This part carries the inner end of a rover's pontoon on its drive shaft and turns it. Measure everything from the pontoon hub's face.

- The shaft is stainless steel with a 41 mm hexagon. Its shoulder lies 21 mm before the face and its end 17 mm past it, inside the hub's 114 mm bore. One flat has an M10 thread, 13 mm before the face, for a radial locking screw.
- The hub has six M12 threads on a 140 mm circle. Each bolt passes through a rubber bush, 30 mm outside and 24 mm long, whose steel core is 3 mm longer at each end.
- A fixed bearing carrier, 100 mm across, ends 22 mm before the face. Mud must be kept from the seal inside it. A fixed weed guard round the carrier, 110 mm across, ends 28 mm before the face.

Peak torque is 300 N m, side load 2.7 kN. The pontoon may sit a degree out of true. It all runs under water.

Six bushes on a 140 mm circle call for a thick round disc, so I turn it from 6061, broach the hexagon and anodise it for the water.

The rim is 184 mm across and 24 mm thick, the full length of a bush. Its face stays 3 mm off the hub. A degree of tilt moves the edge by 1.6 mm, so the two never touch. Peak torque puts 300 / (6 × 0.07) = 714 N on each bush, and the side load 2700 / 6 = 450 N. Where the two line up, a bush takes 1164 N.

A 70 mm boss carries the hexagon on to the shaft's end and stands free inside the hub's bore. With 38 mm of length, pressure at the corners of the hexagon is roughly 30 MPa.

On the other side a 102 mm recess reaches 5 mm over the bearing carrier with 1 mm of play, which makes a labyrinth ahead of the seal. The locking screw's hole runs in from the rim between two bushes, and its head is sunk in a 17 mm counterbore.

CAD program (FreeCAD, mm):

```python
"""Drive flange. Its six rubber bushes carry and drive the pontoon, and let it tilt by a degree; its skirt forms a labyrinth with carrier and weed guard.
z runs toward the pontoon, and the face of its hub lies at z = 133."""

import math
import FreeCAD as App
import Part
from FreeCAD import Vector

FLANGE_PCD = 140
FLANGE_BOLTS = 6
FLANGE_HEX = 41
CARRIER_R = 50
CARRIER_Z1 = 111
SHAFT_Z = (1, 150)
BUSH, BUSH_PROUD, HUB_Z = (12.2, 18, 27, 30, 24), 3, 133  # bore, rubber inside and outside, seat, length
DRIVE_FLANGE_R, DRIVE_BOSS_R, DRIVE_SEAT_Z, LOCK_SCREW = 92, 35, CARRIER_Z1 + 1, (58, 0, 120)
DRIVE_RIM = (HUB_Z - BUSH_PROUD - BUSH[4], HUB_Z - BUSH_PROUD)
X, Z = Vector(1, 0, 0), Vector(0, 0, 1)


def polar(r, angle):
    return r * math.cos(math.radians(angle)), r * math.sin(math.radians(angle))


def circle_of(pcd, count, start=0):
    return [polar(pcd / 2, start + 360 * k / count) for k in range(count)]


def outline(points):
    """A face through points."""
    return Part.Face(Part.makePolygon(points + points[:1]))


def turn(profile):
    """Revolves (radius, z) corners about z."""
    return outline([Vector(r, 0, z) for r, z in profile]).revolve(Vector(0, 0, 0), Z, 360)


def drill(shape, d, depth, spots, way=Z):
    """Holes from spots along way; a thread is a hole of its major diameter."""
    for p in spots:
        shape = shape.cut(Part.makeCylinder(d / 2, depth, Vector(*p), way))
    return shape


def hexagon_outline(flats, start=0):
    return outline([Vector(x, y, 0) for x, y in circle_of(flats / math.cos(math.pi / 6), 6, start)])


HUB_BOLTS = circle_of(FLANGE_PCD, FLANGE_BOLTS, 30)
DRIVE_FLANGE = [(DRIVE_FLANGE_R - 1, DRIVE_RIM[0]), (DRIVE_FLANGE_R, DRIVE_RIM[0] + 1), (DRIVE_FLANGE_R, DRIVE_RIM[1] - 1), (DRIVE_FLANGE_R - 1, DRIVE_RIM[1]),
                (DRIVE_BOSS_R, DRIVE_RIM[1]), (DRIVE_BOSS_R, SHAFT_Z[1] - 1), (DRIVE_BOSS_R - 1, SHAFT_Z[1])]
DRIVE_BORE = [(CARRIER_R + 1.5, DRIVE_RIM[0]), (CARRIER_R + 1, DRIVE_RIM[0] + 0.5), (CARRIER_R + 1, DRIVE_SEAT_Z), (24.5, DRIVE_SEAT_Z), (FLANGE_HEX / 2 - 0.2, DRIVE_SEAT_Z + 1.5),
              (FLANGE_HEX / 2 - 0.2, SHAFT_Z[1])]

flange = turn(DRIVE_BORE + DRIVE_FLANGE[::-1])
boss_foot = [e for e in flange.Edges if isinstance(e.Curve, Part.Circle)
             and abs(e.Curve.Radius - DRIVE_BOSS_R) < 1e-6 and abs(e.CenterOfMass.z - DRIVE_RIM[1]) < 1e-6]
flange = flange.makeFillet(3, boss_foot)
flange = flange.cut(hexagon_outline(FLANGE_HEX, 30).extrude(Z * SHAFT_Z[1]))
flange = drill(flange, BUSH[3], HUB_Z, HUB_BOLTS)
flange = drill(flange, 10.5, DRIVE_FLANGE_R, [(0, 0, LOCK_SCREW[2])], X)
flange = drill(flange, 17, DRIVE_FLANGE_R, [LOCK_SCREW], X)

result = flange
Part.show(result)
```
